A servo's angle sensor sits below its output gear and must follow it without lost motion. This part links the two, through a fixed hollow post. Heights are from the sensor's front face.
- Sensor shaft: 2.5 mm across, 1.9 mm over its flat, ending at z 2.2. A fixed collar round it, 5 mm across, ends at z 0.8.
- Output gear: a slot 1.2 mm wide and 3.2 mm long, open downward, from z 8.9 to 10.3. With gear and sensor both at mid travel, the slot's length is square to the shaft's flat.
- Fixed bore between them: 5.0 mm across up to z 3.3, then 2.4 mm at its narrowest up to z 8.7.
- Travel is ±90 degrees at up to 120 rpm. The only load is the sensor's own friction.
- It is pushed on by hand, near grease, and 20,000 are needed each year.

Play is the enemy here, and the torque is tiny. Moulded acetal suits: it slides well, tolerates grease and lets small ribs crush.

The lower end is a D-shaped socket, 4.4 mm outside and 1.45 mm deep, with 0.05 mm of play round the shaft. The upper end is a tongue 1.1 mm thick for the 1.2 mm slot. Four ribs at each end overlap their mates by 0.045 mm a side. They take up the play, so neither shaft nor slot needs a tight tolerance.

Between them runs a 2.2 mm stem, about 0.15 mm clear of the bore all the way. At 9.25 mm long, the part stands 0.1 mm off the sensor's collar and still has 1.25 mm of tongue in the slot.

A flat on the socket's side sinks the gate mark below the round, away from the bore.

The part in build123d (millimetres):

```python
"""Sensor coupler. Its lower end is at z = 0, which is 0.9 mm above the sensor's front face."""

from math import cos, radians, sin, tan
from build123d import *

DRAFT, INNER_DRAFT = 1, 0.5
LEAD_IN = 0.3
SLOT_W = 1.2
POT_SHAFT_D = 2.5
POT_SHAFT_FLAT = 1.9
SOCKET_D = 4.4
SOCKET_H = 2.25
SOCKET_DEPTH = 1.45
STEM_D = 2.2
COUPLER_L = 9.25
TONGUE_L = 1.6
GATE_FLAT = 0.55
COUPLER_PLAY, CRUSH_R, CRUSH, CRUSH_PITCH = 0.05, 0.25, 0.045, 1.1  # four crush ribs at each end take up the play, so that the sensor has no lost motion
DOWN = (Align.CENTER, Align.CENTER, Align.MAX)


def level(z):
    return Plane.XY.offset(z)


def heading(angle):
    return Vector(cos(radians(angle)), sin(radians(angle)), 0)


def drafted(sketch, amount, angle):
    """A sketch extruded along z, with its sides leaning in by the angle."""
    solids = []
    for region in sketch.faces():
        with BuildPart() as solid:
            extrude(region, amount=amount, dir=(0, 0, 1))
            sides = [face for face in solid.faces() if abs(face.normal_at().Z) < 0.5]
            draft(sides, Plane(region.center(), z_dir=(0, 0, amount)), angle)
        solids.append(solid.part)
    return solids


def half_section(*points):
    """A section of (radius, z) points, to be revolved about z."""
    with BuildSketch(Plane.XZ) as section:
        Polygon(*points, align=None)
    return section.sketch


def revolved(section):
    with BuildPart() as solid:
        revolve(section, Axis.Z)
    return solid.part


def d_section(z, play=0.0):
    """The potentiometer's flatted shaft."""
    with BuildSketch(level(z)) as section:
        Circle(POT_SHAFT_D / 2 + play)
        with Locations((POT_SHAFT_FLAT - POT_SHAFT_D / 2 + play, 0)):
            Rectangle(POT_SHAFT_D, POT_SHAFT_D, align=(Align.MIN, Align.CENTER), mode=Mode.SUBTRACT)
    return section.sketch


def crush_rib(length):
    """A round rib with a lead-in at its top."""
    return revolved(half_section((0, 0), (CRUSH_R, 0), (CRUSH_R, length - LEAD_IN), (CRUSH_R / 3, length), (0, length)))


rib_r, rib_x = POT_SHAFT_D / 2 + CRUSH_R - CRUSH, POT_SHAFT_FLAT - POT_SHAFT_D / 2 + CRUSH_R - CRUSH
with BuildPart() as coupler:
    revolve(half_section((0, 0), (SOCKET_D / 2, 0), (SOCKET_D / 2 - SOCKET_H * tan(radians(DRAFT)), SOCKET_H), (STEM_D / 2, SOCKET_H),
                         (STEM_D / 2 - (COUPLER_L - SOCKET_H) * tan(radians(INNER_DRAFT)), COUPLER_L), (0, COUPLER_L)), Axis.Z)
    with Locations(*[(0, side * ((SLOT_W + STEM_D) / 2 - COUPLER_PLAY), COUPLER_L) for side in (-1, 1)]):
        Box(2 * STEM_D, STEM_D, TONGUE_L, align=DOWN, mode=Mode.SUBTRACT)
    chamfer(coupler.edges().group_by(Axis.Z)[-1].filter_by(Axis.X), 0.2)
    with BuildSketch(mode=Mode.PRIVATE) as flat:  # sinks the gate's vestige
        with Locations((SOCKET_D / 2, 0)):
            Rectangle(2 * GATE_FLAT, SOCKET_D)
    add(drafted(flat.sketch, SOCKET_H, -DRAFT), mode=Mode.SUBTRACT)
    extrude(d_section(0, COUPLER_PLAY), amount=SOCKET_DEPTH, mode=Mode.SUBTRACT)
    chamfer(coupler.faces().sort_by(Axis.Z)[0].inner_wires()[0].edges(), 0.15)
    with Locations(Location((0, 0, SOCKET_DEPTH), (180, 0, 0))):
        with Locations(*[(rib_x, side * CRUSH_PITCH / 2) for side in (-1, 1)], *[heading(side * 135) * rib_r for side in (-1, 1)]):
            add(crush_rib(SOCKET_DEPTH - LEAD_IN / 2))
    with Locations((0, 0, COUPLER_L - TONGUE_L)):
        with GridLocations(CRUSH_PITCH, SLOT_W + 2 * (CRUSH - CRUSH_R), 2, 2):
            add(crush_rib(TONGUE_L - LEAD_IN))

result = coupler.part
```
